Inside a spraying drone's nose, which drains but isn't watertight, lies the board that joins all the leads. It is to be cast in resin, and this piece holds both.

- Board: 246 × 66 mm, 2 mm thick, with corners of 3 mm radius. It has no screw holes.
- Parts and solder on its underside need 3 mm of room.
- At least 6 mm of resin must cover the top. The sockets stand 13 mm high and must stay open.
- The nose has four posts for 3.5 mm tapping screws, at ±133 mm along and ±30 mm across from the board's centre.
- Supply 52 V; the piece must not feed a fire.
- Quantity: 50,000 a year.

The piece is a mould for the resin that stays on, so it is an open tray with a closed floor. I mould it in PA6-GF30 V0, which is stiff over this length and puts itself out.

The cavity is 247 × 67 mm at its floor and widens upward by 1° a side, so the board drops in with at least 0.5 mm all round. Eight small ledges along the long walls carry its edges 4 mm above the floor. Resin can flow beneath, and no screws are needed through the board.

The rim stands 7 mm above the board. Filled to there, the resin covers the parts and the sockets' feet, while the upper 6 mm of each socket stays out for its plug. Four ears, 2.5 mm thick, reach the posts outside the wall, so the screw holes can't leak resin.

The part in FreeCAD (millimetres):

```python
"""Board carrier."""

from math import cos, radians, tan

import FreeCAD as App
import Part
from FreeCAD import Vector

BOTH = (1, -1)
SKIN = 2.5
CARRIER_EARS = [(i * 133, j * 30) for i in BOTH for j in BOTH]


def rect(w, h, r=0, at=(0, 0), z=0.0, inset=0.0):
    """A rectangular wire with corner radius r, moved inward by inset."""
    x, y = w / 2 - inset, h / 2 - inset
    signs = ((1, 1), (-1, 1), (-1, -1), (1, -1))
    tips = [Vector(at[0] + i * x, at[1] + j * y, z) for i, j in signs]
    if not r:
        return Part.makePolygon(tips + tips[:1])
    r -= inset
    k = r * (1 - cos(radians(45)))
    runs = []
    for tip, (i, j) in zip(tips, signs):
        run = [tip - Vector(0, j * r, 0), tip - Vector(i * k, j * k, 0), tip - Vector(i * r, 0, 0)]
        runs.append(run if i * j > 0 else run[::-1])
    edges = []
    for run, following in zip(runs, runs[1:] + runs[:1]):
        edges.append(Part.Arc(*run).toShape())
        edges.append(Part.LineSegment(run[-1], following[0]).toShape())
    return Part.Wire(edges)


def pad(w, h, z0, z1, r=0, at=(0, 0), draft=0):
    """A sketch drawn from z0 to z1; it has its size at z0 and narrows by the draft."""
    start = rect(w, h, r, at, z0)
    if not draft:
        return Part.Face(start).extrude(Vector(0, 0, z1 - z0))
    end = rect(w, h, r, at, z1, (z1 - z0) * tan(radians(draft)))
    return Part.makeLoft([start, end], True, True)


CARRIER_FLOOR = 2
CARRIER_H = 15

carrier = pad(252, 72, 0, CARRIER_H, 5, draft=1)
ears = [pad(20, 12, 0, SKIN, 5, (x * 0.97, y)) for x, y in CARRIER_EARS]
carrier = carrier.fuse(ears).removeSplitter()
carrier = carrier.cut(pad(247, 67, CARRIER_FLOOR, CARRIER_H + 1, 3, draft=-1))
ribs = [pad(2, 4, 1, 6, at=(x, j * 32.5), draft=1) for j in BOTH for x in (-118, -40, 40, 118)]
carrier = carrier.fuse(ribs).removeSplitter()
holes = [Part.makeCylinder(3.9 / 2, 5, Vector(x, y, -1)) for x, y in CARRIER_EARS]
carrier = carrier.cut(holes)

result = carrier
Part.show(result)
```
